Lower half of a toy quadcopter, carrying the rest. Origin: craft centre at floor level, nose toward −y, mm.

- Four upright motors, 8 x 16, at (±33.2, ±33.2), z 9 to 25; thrust 0.28 N each; leads run to the middle.
- Foot caps below: three hooks each, 2.2 wide, catching at z 17.8, radius 5.2. The craft, 79 g, stands and lands on them.
- Propellers above, 45 diameter, need free air.
- Upper shell: joint at z 26, rim radius 73.4 − 0.8 cos 4θ + 2.7 cos 8θ; 1.4 x 5 screws at radius 58 on the axes, 74.2 on the diagonals, and (−34, 0), (37, 0).
- Board: underside z 30.2, screws (±12.8, ±7).
- Cell 20 x 37 x 9, central, from z 17.3; door face z 15.2, tongue 6 wide to y −21, M2 insert at (0, 30.4).
- Battery plug, mated, 5.6 x 14 x 3.4: lies in the rear arm on z 21.6, y 26 to 40; goes in and out through the bay.
- Emitters, 3 diameter: radius 65 on the axes, z 21.6.
- Light guide, 3.4 diameter: (−15.5, −1).
- 100,000 a year.

Bay, board posts and motor sleeves must line up with each other, so I make them one ABS moulding, parted at z 26 and pulled straight. Most walls are about 0.9 mm, because this piece flies.

Each motor sits in a sleeve of 10 mm outside diameter. A short 7.94 mm seat and four crush ribs grip the can, and the rest of the bore is loose, so it pushes in easily from below. Vents and slots let air reach the can.

Three struts carry each sleeve across an opening that leaves 2 mm round the propeller at its narrowest. The outer two are 1.5 x 2.8 mm. One alone under 0.28 N at 29.4 mm would see 8.2/1.96 = 4.2 MPa, so I keep them thin for the air. A hard landing on the foot caps loads them more: at ABS's 40 MPa one alone holds 40 x 1.96/29.4 = 2.7 N, only 3.4 times the craft's weight. Drop tests of the first mouldings must show whether the three together hold; if they crack, the struts need more depth. The inner one is 3.4 mm wide and has a 1.5 mm groove for the leads, with pinch ribs that hold them.

The cell bay is 21 x 38 mm at its roof, half a millimetre clear all round.

The model, in build123d:

```python
"""Lower frame."""

import functools
import math
from build123d import *

WALL = 0.9
DRAFT, SHUT_OFF = 1, 3.5  # degrees: on walls, and where the mould's halves shut on each other
SEAM = 26  # upper shell on lower frame
ROTOR_R = 47  # rotor axes from the middle, on the diagonals
ROTOR_ANGLES = (-45, 45, 135, 225)  # front left, rear left, rear right, front right
RIM_R, RIM_WAVE_4, RIM_WAVE_8 = 73.4, -0.8, 2.7
VALLEY_ANGLE, VALLEY_AT, VALLEY_R = 28.5, 70, 12.5  # where opening wall and rim are one wall
BELLY = [(18, 15.8), (27, 17.1), (34, 18.9), (41, 20.8), (50, 22.5), (60, 23.2)]
CHINE = [(-9.4, 14), (-0.02, SEAM - 0.7), (0, SEAM)]
THROAT = [24.5, 25, 26.3, 27.4, 29.4, 33.3, 35.7, 33, 29, 26.7, 25.3, 24.7, 24.6]
OUTLET = [25.1, 25.6, 26.9, 28, 30, 33.9, 36.3, 33.6, 29.8, 27.8, 26.9, 26.7, 26.8]
FLARE = 14  # OUTLET lies so far below the seam
STRUT_LINE = [(-0.11, 18.6), (0.2, 18.7), (0.45, 19.8), (0.67, 22), (0.82, 24.5), (0.9, SEAM)]
STRUT_ROOT, STRUT_W, STRUT_H, STRUT_ANGLE = 6, 1.5, 2.8, 60
STRUT_BLEND = [(4.5, 1), (5.6, 0.3), (7.4, 0.02)]  # the outer struts swell into the pod: (radius, growth above and below)
TROUGH_W, GROOVE_W, GROOVE_H = 3.4, 1.5, 0.9
PINCH_AT, PINCH_GAP = (12, 18), 1.05  # the motor leads are pressed into the trough from above, between pinch ribs
MOTOR_D = 8
MOTOR_L = 16
MOTOR_TOP = SEAM - 1
MOTOR_END = MOTOR_TOP - MOTOR_L
POD_D = 10  # round the can, the thinnest wall that ABS fills
POD_WAIST, POD_EYE, POD_DISH_D, POD_DISH_DEPTH = 17.8, 2.4, 5.2, 0.2
POD_SEAT, POD_GRIP, RIB_GRIP, RIB_D, RIB_ANGLES = 22.6, 0.06, 0.2, 0.8, (60, 161, 199, 300)  # the can's seat, and crush ribs that fade out downward
VENT_W, VENT_Z, VENT_RING_D = 5.2, 22, 6.9
LOOP_R, LOOP_W, LOOP_Z, EAR_Z, NOTCH_W = 6.15, 5.2, 12.8, 20, 3
SLOT_R, SLOT_W = 5.2, 3.8
HOOK_W = 2.2
CELL_W, CELL_L, CELL_T, CELL_PLAY = 20, 37, 9, 0.5
BAY_W, BAY_L, BAY_CORNER = CELL_W + 2 * CELL_PLAY, CELL_L + 2 * CELL_PLAY, 1.8
BAY_Z = 15.2
CELL_Z = BAY_Z + 2.1
BAY_ROOF = CELL_Z + CELL_T
WELL_W, WELL_END, TONGUE_W, TONGUE_L = 8.6, 27, 6, 2
DOOR_T = 1.1
DOOR_Z = BAY_Z - DOOR_T
DOOR_SCREW_Y = 30.4
DOOR_SCREW_D = 2
DOOR_SCREW_L = 6
DOOR_THREAD_L = 2.5
INSERT_D, INSERT_L, INSERT_BOSS_D = 3, 4, 5.8
INSERT_Z = DOOR_Z + DOOR_SCREW_L - DOOR_THREAD_L
SHELF_Z, SHELF_RIB_Y = INSERT_Z + INSERT_L, 38  # the mated battery plug lies in the rear arm, on the insert's boss and a rib
BOARD_Z, BOARD_T = 30.2, 0.8
BOARD_TOP = BOARD_Z + BOARD_T
PILLARS = [(x, y) for x in (-12.8, 12.8) for y in (-7, 7)]
ROOF_RESTS, TAB_REST_X, REST_D, REST_GAP = [(0, 0), (-4.9, 19.1), (4.9, 19.1)], 21, 1.5, 0.05
EMITTER_AT, EMITTER_Z = 65, 21.6
RECEIVER_X = -15.5
RECEIVER_LENS_Y = -1
GUIDE_AT = (RECEIVER_X, RECEIVER_LENS_Y)
GUIDE_D = 3.4
GUIDE_SEAT = 3
GUIDE_PLAY = 0.06
CLIPS, CLIP_W, CLIP_Z = [(48, 0, 8.2), (58, 3.8, 3.6)], 1.25, 24.3
SCREW_L = 5
PILOT_D = 1.1
CLEAR_D = 1.7
RECESS_D = 3.1
BOSS_D = 3.2
SCREW_Z = SEAM - 1
LOBE_SCREW_AT, RIDGE_SCREW_AT, SPIGOT_H = 58, 74.2, 0.8
SPIGOTS = [(-34, 0), (37, 0)]  # unequal, so that the shell fits one way only


def polar(radius, degrees):
    return radius * math.cos(math.radians(degrees)), radius * math.sin(math.radians(degrees))


def slope(degrees):
    return math.tan(math.radians(degrees))


LOBE_SCREWS = [polar(LOBE_SCREW_AT, a + 45) for a in ROTOR_ANGLES]
RIDGE_SCREWS = [polar(RIDGE_SCREW_AT, a) for a in ROTOR_ANGLES]
ROTORS = [Rot(0, 0, a) * Pos(ROTOR_R, 0, 0) for a in ROTOR_ANGLES]
ARMS = [Rot(0, 0, a + 45) for a in ROTOR_ANGLES]
RIM_STEPS = [90 + 7.5 * k for k in range(48)]


def closed_spline(points, parts=1):
    """A smooth ring through the points, in so many edges."""
    ring = Edge.make_spline([Vector(p) for p in points], periodic=True, parameters=list(range(len(points) + 1)))
    ends = [0, *(ring.param_at_point(points[k * len(points) // parts]) for k in range(1, parts)), 1]
    return Wire([ring.trim(a, b) for a, b in zip(ends, ends[1:])] if parts > 1 else [ring])


def rim_place(degrees, out=0.0):
    """A place on the rim line, or `out` beyond it; its x axis is the outward normal."""
    a = math.radians(degrees)
    radius = RIM_R + RIM_WAVE_4 * math.cos(4 * a) + RIM_WAVE_8 * math.cos(8 * a)
    rate = -4 * RIM_WAVE_4 * math.sin(4 * a) - 8 * RIM_WAVE_8 * math.sin(8 * a)
    return Pos(*polar(radius, degrees)) * Rot(0, 0, degrees - math.degrees(math.atan2(rate, radius))) * Pos(out, 0, 0)


def rim_body(rings, ruled=True):
    """A solid through rings (distance beyond the rim line, height)."""
    return Solid.make_loft([closed_spline([rim_place(a, out).position + (0, 0, z) for a in RIM_STEPS]) for out, z in rings], ruled)


def opening_outline(radii, z, grow=0.0, parts=1):
    points = [Vector(*polar(r, 15 * k), z) for k, r in enumerate(radii + radii[-2:0:-1])]
    normals = [(points[(k + 1) % len(points)] - points[k - 1]).cross(Vector(0, 0, 1)).normalized() for k in range(len(points))]
    return closed_spline([p + n * grow for p, n in zip(points, normals)], parts)


def flare(far, way, grow=0.0, reach=FLARE, parts=1):
    """The air in one opening, above the seam (way 1) or below it (-1), about the rotor axis."""
    ring = lambda rise: opening_outline([t + (f - t) * rise / FLARE for t, f in zip(THROAT, far)], SEAM + way * rise, grow, parts)
    return Solid.make_loft([ring(-1), ring(reach)], True)


def belly_body(lift=0.0):
    """All that lies over the belly."""
    line = [(r, z + lift) for r, z in BELLY]
    with BuildPart() as bowl:
        with BuildSketch(Plane.XZ):
            with BuildLine():
                Spline(line, tangents=[(1, 0), (1, 0)])
                Polyline(line[-1], (90, line[-1][1]), (90, 45), (0, 45), (0, line[0][1]), line[0])
            make_face()
        revolve(axis=Axis.Z)
    return bowl.part.rotate(Axis.Z, 45)


def post(at, d, low, high, draft=DRAFT):
    """A round post or pin, d across at its free end `high`, wider toward its root `low`."""
    root = d / 2 + abs(high - low) * slope(draft)
    return Solid.make_cone(root, d / 2, abs(high - low), Plane((*at, low), x_dir=(0.6, 0.8, 0), z_dir=(0, 0, high - low)))


def block(at, size, low, high, draft=DRAFT, corner=0.0):
    """A drafted block, `size` at its root `low`, narrower toward `high`."""
    with BuildPart() as body:
        with BuildSketch(Plane((*at, low))):
            RectangleRounded(*size, corner) if corner else Rectangle(*size)
        extrude(amount=high - low, taper=draft)
    return body.part


def segment(inner, outer, width, low, high, draft=DRAFT):
    """A drafted piece of a ring along +x, `width` wide, from x = inner out to the radius `outer`."""
    with BuildPart() as body:
        with BuildSketch(Plane.XY.offset(low)):
            with BuildLine():
                x = math.sqrt(outer**2 - width**2 / 4)
                Polyline((x, width / 2), (inner, width / 2), (inner, -width / 2), (x, -width / 2))
                ThreePointArc((x, -width / 2), (outer, 0), (x, width / 2))
            make_face()
        extrude(amount=high - low, taper=draft)
    return body.part


def pilot(at, mouth, end):
    """The cored hole for a tapping screw."""
    return post(at, PILOT_D - 0.1, mouth, end, 0.7)


def valleys(low, high):
    return [post(polar(VALLEY_AT, 90 * k + side * VALLEY_ANGLE), 2 * VALLEY_R, low, high) for k in range(4) for side in (-1, 1)]


def strut_line(reach, depth=0.0):
    """The top edge of a strut that meets the wall at `reach`, or a line `depth` under it: (radius, height)."""
    top = [Vector(STRUT_ROOT + share * (reach - STRUT_ROOT), z) for share, z in STRUT_LINE]
    ways = [(top[min(k + 1, len(top) - 1)] - top[max(k - 1, 0)]).normalized() for k in range(len(top))]
    ways[-1] = Vector(*polar(1, 35))
    return [(p.X + depth * t.Y, p.Y - depth * t.X) for p, t in zip(top, ways)]


def strut(reach, width, blend=()):
    top, under = strut_line(reach), strut_line(reach, STRUT_H)
    if blend:
        top[:1], under[:1] = [(r, top[0][1] + more) for r, more in blend], [(r, under[0][1] - more) for r, more in blend]
    end = reach + 0.6
    with BuildPart() as bar:
        with BuildSketch(Plane.XZ):
            with BuildLine():
                Spline(top)
                Polyline(top[-1], (end, SEAM), (end, under[-1][1]), under[-1])
                Spline(under)
                Line(under[0], top[0])
            make_face()
        extrude(amount=width / 2, both=True)
    return bar.part


def trough_groove():
    """The way of the motor leads along the top of the inner strut, out through the wall under the seam."""
    floor = [(POD_D / 2 + 0.2, STRUT_LINE[0][1] - GROOVE_H), *strut_line(THROAT[-1], GROOVE_H)[1:]]
    end = THROAT[-1] + 2
    with BuildPart() as groove:
        with BuildSketch(Plane.XZ):
            with BuildLine():
                Spline(floor)
                Polyline(floor[-1], (end, floor[-1][1]), (end, SEAM + 1), (floor[0][0], SEAM + 1), floor[0])
            make_face()
        extrude(amount=GROOVE_W / 2, both=True)
        add([post((r, side * (PINCH_GAP + RIB_D) / 2), RIB_D - 0.1, LOOP_Z, SEAM + 2, 0.6) for r in PINCH_AT for side in (-1, 1)], mode=Mode.SUBTRACT)
    return groove.part.rotate(Axis.Z, 180)


def pod_body():
    """One pod with its three struts, about the rotor axis."""
    with BuildPart() as loop:
        add(segment(3, LOOP_R, LOOP_W, POD_WAIST, LOOP_Z))
        add(segment(3, LOOP_R, LOOP_W, POD_WAIST, EAR_Z))
        add(block((LOOP_R - 1, 0), (6, NOTCH_W + 0.1), EAR_Z + 1, POD_WAIST), mode=Mode.SUBTRACT)
    with BuildPart() as pod:
        with BuildSketch(Plane.XZ.rotated((0, 0, 30))):
            Polygon((0, MOTOR_END), (POD_D / 2 - 0.09, MOTOR_END), (POD_D / 2, POD_WAIST), (POD_D / 2 - 0.09, SEAM), (0, SEAM), align=None)
        revolve(axis=Axis.Z)
        with PolarLocations(0, 3):
            add(loop.part)
        with PolarLocations(0, 2, -STRUT_ANGLE, 4 * STRUT_ANGLE):
            add(strut(THROAT[STRUT_ANGLE // 15], STRUT_W, STRUT_BLEND))
        with Locations(Rot(0, 0, 180)):
            add(strut(THROAT[-1], TROUGH_W))
    return pod.part


def pod_top_cuts():
    """Three vents, the dished eye for the shaft and the trough's groove."""
    with BuildPart() as vents:
        with PolarLocations(POD_D / 2 - 0.5, 3):
            add(block((0, 0), (4, VENT_W + 0.2), SEAM + 1, VENT_Z, 1.5))
        add(post((0, 0), VENT_RING_D, VENT_Z - 1, SEAM + 2), mode=Mode.SUBTRACT)
    eye = post((0, 0), POD_EYE, SEAM + 1, MOTOR_TOP - 0.5).fuse(post((0, 0), POD_DISH_D, SEAM + 1.5, SEAM - POD_DISH_DEPTH))
    return [*vents.solids(), eye, trough_groove()]


def pod_core():
    """The motor's bore with its seat and ribs, three slots for the foot cap's hooks, and one in which the leads rise to the trough."""
    low, seat = MOTOR_END - 1, (MOTOR_D - POD_GRIP) / 2
    with BuildPart() as rib:
        with BuildSketch(Plane.XZ):
            Polygon((0, MOTOR_END + 0.3), (0.1, MOTOR_END + 0.3), (RIB_D / 2 - (SEAM - MOTOR_END - 2) * slope(0.6), MOTOR_END + 2), (RIB_D / 2, SEAM), (0, SEAM), align=None)
        revolve(axis=Axis.Z)
    with BuildPart() as core:
        with BuildSketch(Plane.XZ):
            Polygon((0, low), (MOTOR_D / 2 + 0.14, low), (MOTOR_D / 2 + 0.01, POD_SEAT - 2), (seat, POD_SEAT), (seat, MOTOR_TOP), (0, MOTOR_TOP), align=None)
        revolve(axis=Axis.Z)
        with Locations([Rot(0, 0, a) * Pos((MOTOR_D - RIB_GRIP + RIB_D) / 2, 0, 0) for a in RIB_ANGLES]):
            add(rib.part, mode=Mode.SUBTRACT)
        with PolarLocations(0, 3):
            add(segment(2, SLOT_R + 0.1, HOOK_W + 0.7, low, EAR_Z - 0.2, 0.6))
            add(segment(2, LOOP_R + 0.4, SLOT_W, low, LOOP_Z))
        with Locations(Rot(0, 0, 180)):
            add(segment(2, POD_D / 2 + 0.5, GROOVE_W + 0.1, low, STRUT_LINE[0][1] - STRUT_H - 0.2, 0.6))
    return core.part


@functools.cache
def frame_body():
    """The lower frame before it is hollowed: belly, blisters, opening walls, struts and pods."""
    with BuildPart() as body:
        add(rim_body(CHINE))
        add(belly_body(), mode=Mode.INTERSECT)
        add(block((0, 0), (BAY_W + 2.5, BAY_L + 2.5), 21, BAY_Z, corner=BAY_CORNER + 1.1))
        nose, tail = -BAY_L / 2 - TONGUE_L - 2.5, WELL_END + 1.3
        add(block((0, (nose + tail) / 2), (WELL_W + 2.4, tail - nose), 21, BAY_Z, corner=1.5))
        add(post((0, DOOR_SCREW_Y), INSERT_BOSS_D, 21, BAY_Z))
        with Locations(ARMS):
            add(block((EMITTER_AT - 0.3, 0), (9.4, 7), 24, EMITTER_Z - 2.85, 5, 1.2))
        with Locations(ROTORS):
            add(flare(OUTLET, -1), mode=Mode.SUBTRACT)
            add(pod_body())
    return body.part


@functools.cache
def frame_room():
    """The air inside the lower frame."""
    with BuildPart() as room:
        add(rim_body([(CHINE[0][0] - 1.45, CHINE[0][1]), (-0.6, SEAM + 1)]))
        add(belly_body(WALL + 0.03), mode=Mode.INTERSECT)
        for rotor in ROTORS:
            add(rotor * flare(OUTLET, -1, WALL), mode=Mode.SUBTRACT)
        add(valleys(20, SEAM + 2), mode=Mode.SUBTRACT)
        with PolarLocations(RIDGE_SCREW_AT, 4, 45):
            add(block((0, 0), (10, 24), 20, SEAM + 2), mode=Mode.SUBTRACT)
        with GridLocations(BAY_W + 1.6, BAY_L + 1.6, 2, 2):
            add(post((0, 0), 4.4, 14, SEAM - 1), mode=Mode.SUBTRACT)
    return room.part


def frame_posts():
    """What stands in the frame: battery bay, plug well and shelf, the board's pillars and rests, screw wells, wire clips and the light guide's seat."""
    root, rest = BAY_Z + 0.5, BOARD_Z - REST_GAP
    posts = [block((0, 0), (BAY_W + 2 * WALL + 0.25, BAY_L + 2 * WALL + 0.25), root, BAY_ROOF + WALL, 0.6, BAY_CORNER + WALL),
             block((0, WELL_END - 4), (WELL_W + 2 * WALL + 0.25, 8 + 2 * WALL + 0.25), root, SHELF_Z, 0.6, 1.4),
             post((0, DOOR_SCREW_Y), INSERT_BOSS_D - 0.4, root, SHELF_Z),
             block((0, SHELF_RIB_Y), (4.8, 1), 20.5, SHELF_Z),
             post(GUIDE_AT, GUIDE_D + GUIDE_PLAY + 2 * WALL, BELLY[0][1] + 0.4, BELLY[0][1] + GUIDE_SEAT)]
    posts += [post(at, BOSS_D - 0.1, 16.3, BOARD_Z, 0.6) for at in PILLARS]
    posts += [post(at, REST_D, BAY_ROOF + 0.4, rest) for at in ROOF_RESTS]
    posts += [block((side * TAB_REST_X, 0), (1.2, 3.6), 16.5, rest, 0.6) for side in (-1, 1)]
    posts += [arm * block((x, y), (1, width), floor, SEAM - 0.3) for arm in ARMS for (x, y, width), floor in zip(CLIPS, (22.7, 23.6))]
    posts += [post(at, RECESS_D + 2 * WALL, 23.6, SEAM) for at in LOBE_SCREWS]
    # The spigots' wells follow the belly's slope, and stand in its wall all round
    return posts + [(belly_body(WALL / 2) & post(at, RECESS_D + 2 * WALL + 0.2, root, SEAM)).solid() for at in SPIGOTS]


def tongue_notch():
    """The door's tongue hooks over the floor of this notch in the bay's front wall."""
    return block((0, -BAY_L / 2 - 1.2), (TONGUE_W + 2, TONGUE_L + 3.1), BAY_ROOF + 2, BAY_Z + WALL, SHUT_OFF)


def frame_top_cuts():
    """What opens upward: vents, grooves, the clips' notches, the emitters' cradles, seats for spigots and insert, pilot holes, the notch for the door's tongue."""
    cuts = [rotor * cut for cut in pod_top_cuts() for rotor in ROTORS]
    cuts += [arm * block((x, y), (2, CLIP_W), SEAM + 0.2, CLIP_Z, 5) for arm in ARMS for x, y, _ in CLIPS]
    cuts += [post((0, DOOR_SCREW_Y), INSERT_D - 0.04, SHELF_Z + 0.5, INSERT_Z, 0.5)]
    with BuildPart() as cradle:
        add(block((EMITTER_AT + 1.25, 0), (10.4, 3.7), SEAM + 0.5, EMITTER_Z - 1.55, 3))
        add(block((EMITTER_AT + 0.5, 0), (1.35, 4.3), SEAM + 0.5, EMITTER_Z - 1.95, 0.6))
    cuts += [arm * cradle.part for arm in ARMS]
    cuts += [post(at, BOSS_D + 0.25, SEAM + 1, SEAM - SPIGOT_H, 5) for at in SPIGOTS]
    cuts += [pilot(at, BOARD_TOP, BOARD_TOP - SCREW_L - 0.6) for at in PILLARS]
    return cuts + [tongue_notch()]


def frame_bottom_cuts():
    """What opens downward: motor bores, the bay with its plug well, holes for the door's screw and the light guide, screw recesses."""
    cuts = [rotor * pod_core() for rotor in ROTORS]
    with BuildPart() as bay:
        add(block((0, 0), (BAY_W + 0.25, BAY_L + 0.25), BAY_Z - 1, BAY_ROOF, 0.6, BAY_CORNER))
        add(block((0, WELL_END - 5), (WELL_W + 0.25, 10.25), BAY_Z - 1, SHELF_Z, 0.6, 0.5))
        add(block((0, BAY_L / 2), (WELL_W - 1.2, 4), SHELF_Z - 1, BAY_ROOF - 1, SHUT_OFF))
    seat = Solid.make_cylinder((GUIDE_D + GUIDE_PLAY) / 2, GUIDE_SEAT + 1, Plane((*GUIDE_AT, BELLY[0][1] - 1)))
    cuts += [bay.part, seat, post((0, DOOR_SCREW_Y), DOOR_SCREW_D + 0.2, DOOR_Z, INSERT_Z)]
    for at in LOBE_SCREWS + RIDGE_SCREWS + SPIGOTS:
        sunk = SPIGOT_H * (at in SPIGOTS)
        cuts += [post(at, RECESS_D, 17, SCREW_Z - sunk).fuse(post(at, CLEAR_D, 18, SEAM - sunk))]
    return cuts


with BuildPart() as frame:
    add(frame_body())
    add(frame_room(), mode=Mode.SUBTRACT)
    add(frame_posts())
    add(frame_top_cuts(), mode=Mode.SUBTRACT)
    add(frame_bottom_cuts(), mode=Mode.SUBTRACT)

result = frame.part
```
